Three parallel cranks move this carrier round a 2.5 mm circle at up to 1,200 rpm, and it bears a shaker's tray on four standoffs with 6 mm long M4 studs at (±80, ±75) mm from its centre. Bearing cups hang from its underside at (0, 58) and (±55, −58), each with M4 threads on a 35 mm circle at 30°, 150° and 270° and a 26 mm bearing flush with its top; the cups must be able to settle on the cranks' true centres, and each crank's screw, on a 12 mm washer that turns with the inner ring, must be reachable from above, as must a fixed motor screw with an 8 mm head at (0, −17). It passes on 57 N downward and 56 N sideways, has 210 × 184 mm of room and 12 mm above its underside, and 3,000 a year run in a dry case.

Everything on this plate orbits and has to be balanced, so I cut it from 5 mm aluminium 5052-H32. It weighs 142 cm³ × 2.68 = 0.38 kg. Steel would add 0.73 kg and, at 19.7 m/s², another 14 N of turning force.

A flat part with holes suits laser cutting; only the four standoff holes are tapped. The 5 mm thickness gives them seven turns of M4 thread. At 176 × 170 mm the plate reaches 8 to 10 mm past their centres.

The cup screws pass through 5 mm holes, so each cup can move 0.5 mm any way. They are tightened while the plate orbits, when the cups have found their centres.

Over each bearing a 22 mm hole leaves 2 mm of plate on the outer ring, which holds it in its cup, while the turning washer and screw stay free. The plate can thus come off the cranks with its cups still aligned. A 14 mm hole keeps the motor screw's head in view at any point of the orbit.

CAD program (CadQuery, mm):

```python
"""Drive plate."""

import math
import cadquery as cq

M4_CLEAR = 4.5


def pair(x, y):
    return [(-x, y), (x, y)]


def four(x, y):
    return pair(x, -y) + pair(x, y)


TRAY_SCREWS = four(80, 75)
CRANKS = [(0, 58)] + pair(55, -58)  # the first is driven
BEARING_LIP = 22
BELT_SPAN = 114
MOTOR_AT = (0, CRANKS[0][1] - BELT_SPAN)
POST_Y = 39
POSTS = [(MOTOR_AT[0], MOTOR_AT[1] + side * POST_Y) for side in (-1, 1)]
CUP_PCD = 35
CUP_SCREWS = [(CUP_PCD / 2 * math.cos(a), CUP_PCD / 2 * math.sin(a)) for a in map(math.radians, (30, 150, 270))]
PLATE = (176, 170)
PLATE_T = 5
ACCESS_D = 14

plate = (
    cq.Workplane("XY")
    .box(*PLATE, PLATE_T, centered=(True, True, False))
    .edges("|Z")
    .fillet(8)
    .faces(">Z")
    .workplane()
    .pushPoints(CRANKS)
    .hole(BEARING_LIP)
    .pushPoints([(x + dx, y + dy) for x, y in CRANKS for dx, dy in CUP_SCREWS])
    .hole(M4_CLEAR + 2 * 0.25)
    .pushPoints(TRAY_SCREWS)
    .hole(4)
    .pushPoints([POSTS[1]])  # a driver reaches the motor plate's rear screw through this, to tension the belt
    .hole(ACCESS_D)
)

result = plate
```
